Each digit drive of a prosthetic hand needs a body to hold its gears; 1,200 are made a year. The datum is the joint axis, x toward the fingertip, z toward the back. A wheel of 18.6 mm, 5.5 mm wide at its hub, turns on a 3 mm pin in two bushes of 4.03 x 2.25 mm. Its 9.2 mm worm lies along x at z 12.4, between 8 mm thrust bearings that end at x ±8, with a 4.03 x 2 mm shaft bush in front and an M10 x 0.5 plug behind, which carries a 10 mm motor. The digit's fork, 10.2 mm wide inside and 6.5 mm in root radius, swings round the pin. A 2 mm link pin sits at x -2.8, z -3.9. The body stands on a 10.1 mm wide seat at z -1, held by M2 screws from below at x -15.5 and -21.5. The hand's cover goes down over the finger drives: it has a hump over each knuckle, 0.3 mm clear of the barrel, and a 12.6 mm wide slot behind the fork to let the body through. The worm thrusts with up to 370 N, and sweat gets in.

Pins and bushes are pressed into thin walls here, and sweat reaches them, so I mill the block from 6061-T6, which does not crack under such stress as 7075-T6 may.

All the worm's bores step down from the rear: 10 mm thread, 9.5 mm worm room, 8 mm bearing seat, 4 mm bush. One setting keeps them in line. The wall in front of the bearing is 2.2 mm thick: 370 / (pi x 8 x 2.2) = 7 MPa in shear.

The barrel is 12 mm wide round the plug. Below it the cheeks are 10 mm, inside the fork, and a 5.6 mm slot between them takes the wheel. The bushes stand 0.05 mm proud, so the fork rubs on bronze. A lug below the axis holds the link pin.

The tail, 5 mm thick, runs back under the motor to x -24.5 and is tapped for both M2 screws. The barrel's front corners are chamfered 2.5 mm.

The part in CadQuery (millimetres):

```python
"""Drive block. Worm barrel with two cheeks for the pivot, and a tail that is screwed to its seat. The barrel is packed with PTFE grease."""

import math
import cadquery as cq


def polar(radius, degrees):
    return radius * math.cos(math.radians(degrees)), radius * math.sin(math.radians(degrees))


MODULE = 0.7
TEETH = 24
WHEEL_R = MODULE * TEETH / 2
WORM_R = 4
CENTRES = WHEEL_R + WORM_R
BEARING_D = 8
BEARING_W = 3.5
BEARING_X = 4.52
BEARING_END = BEARING_X + BEARING_W
FINE_PITCH = 0.5
PLUG_D = 10
PLUG_TAP_L = 4.85
WORM_ROOM_END = 5
WORM_ROOM_D = PLUG_D - FINE_PITCH
BLOCK_W, BLOCK_REAR, BLOCK_FRONT, BLOCK_CHIN, CHEEK_R, BROW_R, LUG_R = 10, -12.5, 10.2, 6.8, 3.4, 4, 2.4
BARREL_W, BARREL_R, BARREL_CHAMFER, BARREL_BOTTOM, BULKHEAD_X = 12, 5, 2.5, 8.2, -7.5
BLOCK_TOP = CENTRES + BARREL_W / 2
TAIL_END, TAIL_TOP, SEAT_Z, TAIL_SCREWS = -24.5, 4, -1, (-15.5, -21.5)
SLOT_W, SLOT_STEPS = 5.6, ((-10.6, 16, BLOCK_CHIN), (-7.6, 7.6, 9.6))  # from, to, height
SMALL_PIN_D = 2
BUSH_D = 4
PASSAGE_R = 3.1
GROUND_R = 4.8
GROUND_ANGLE = -125
GROUND_PIN = polar(GROUND_R, GROUND_ANGLE)


def figure(corners):
    """A sketch through corners (u, v) or (u, v, radius)."""
    points = [corner[:2] for corner in corners]
    drawn = cq.Sketch().polygon(points + points[:1])
    for u, v, radius in (corner for corner in corners if len(corner) == 3):
        drawn = drawn.reset().vertices(cq.selectors.NearestToPointSelector((u, v, 0))).fillet(radius)
    return drawn.reset()


def block_profile():
    lug_x, lug_z, slant = GROUND_PIN[0] - LUG_R, GROUND_PIN[1] - LUG_R, CHEEK_R * math.sqrt(2)
    return figure([(BLOCK_REAR, BLOCK_TOP), (BLOCK_REAR, TAIL_TOP, 2.1), (TAIL_END, TAIL_TOP), (TAIL_END, SEAT_Z), (lug_x, SEAT_Z, 2.1), (lug_x, lug_z, 2.3),
                   (lug_z + slant, lug_z, 2.3), (CHEEK_R, CHEEK_R - slant, CHEEK_R), (CHEEK_R, BLOCK_CHIN, 2.1), (BLOCK_FRONT, BLOCK_CHIN), (BLOCK_FRONT, BLOCK_TOP, BROW_R)])


def barrel_profile():
    """The block's full width: the barrel, and a bulkhead behind the fork that fills the slot in the cover."""
    return figure([(BLOCK_REAR, 0), (BULKHEAD_X, 0), (BULKHEAD_X, BARREL_BOTTOM, PASSAGE_R), (BLOCK_FRONT + 1, BARREL_BOTTOM), (BLOCK_FRONT + 1, BLOCK_TOP + 1), (BLOCK_REAR, BLOCK_TOP + 1)])


def barrel_chamfers(body):
    """Takes off the barrel's two front corners, up its face and round its brow, which leaves the knuckle humps their wall."""
    half, brow_x, brow_z = BARREL_W / 2, BLOCK_FRONT - BROW_R, BLOCK_TOP - BROW_R
    corner = [(BLOCK_FRONT + 1, half - BARREL_CHAMFER - 1), (BLOCK_FRONT + 1, half + 1), (BLOCK_FRONT - BARREL_CHAMFER - 1, half + 1)]
    for side in (-1, 1):
        points = [(x, side * y) for x, y in corner]
        plan = cq.Workplane("XY", origin=(0, 0, brow_z))
        body = body.cut(plan.polyline(points).close().extrude(-BLOCK_TOP))
        body = body.cut(plan.polyline(points).close().revolve(90, (brow_x, 0, 0), (brow_x, -1, 0)))
    return body


barrel = (
    cq.Workplane("XZ").placeSketch(block_profile()).extrude(BARREL_W / 2, both=True)
    .intersect(cq.Workplane("XZ").placeSketch(barrel_profile()).extrude(BARREL_W / 2, both=True))
)
envelope = (
    cq.Workplane("YZ", origin=(TAIL_END, 0, 0))
    .rect(BARREL_W, 2 * BLOCK_TOP)
    .extrude(BLOCK_FRONT - TAIL_END)
    .edges("|X")
    .fillet(BARREL_R)
)
piece = (
    cq.Workplane("XZ").placeSketch(block_profile()).extrude(BLOCK_W / 2, both=True)
    .union(barrel)
    .intersect(envelope)
)
piece = barrel_chamfers(piece)

for d, end in (
    (BUSH_D, BLOCK_FRONT),
    (BEARING_D, BEARING_END),
    (WORM_ROOM_D, WORM_ROOM_END),
    (PLUG_D, BLOCK_REAR + PLUG_TAP_L),
):
    piece = piece.cut(cq.Workplane("YZ", origin=(BLOCK_REAR, 0, CENTRES)).circle(d / 2).extrude(end - BLOCK_REAR))

for x0, x1, height in SLOT_STEPS:
    slot = (
        cq.Workplane("XY", origin=((x0 + x1) / 2, 0, -10))
        .rect(x1 - x0, SLOT_W)
        .extrude(height + 10)
        .edges("|Z")
        .fillet(2.1)
    )
    piece = piece.cut(slot)

piece = piece.cut(cq.Workplane("XZ").circle(BUSH_D / 2).extrude(BLOCK_W, both=True))
piece = piece.cut(cq.Workplane("XZ").moveTo(*GROUND_PIN).circle(SMALL_PIN_D / 2).extrude(BLOCK_W, both=True))
piece = piece.cut(
    cq.Workplane("XY", origin=(0, 0, SEAT_Z))
    .pushPoints([(x, 0) for x in TAIL_SCREWS])
    .circle(1)
    .extrude(TAIL_TOP + 1 - SEAT_Z)
)

result = piece
```
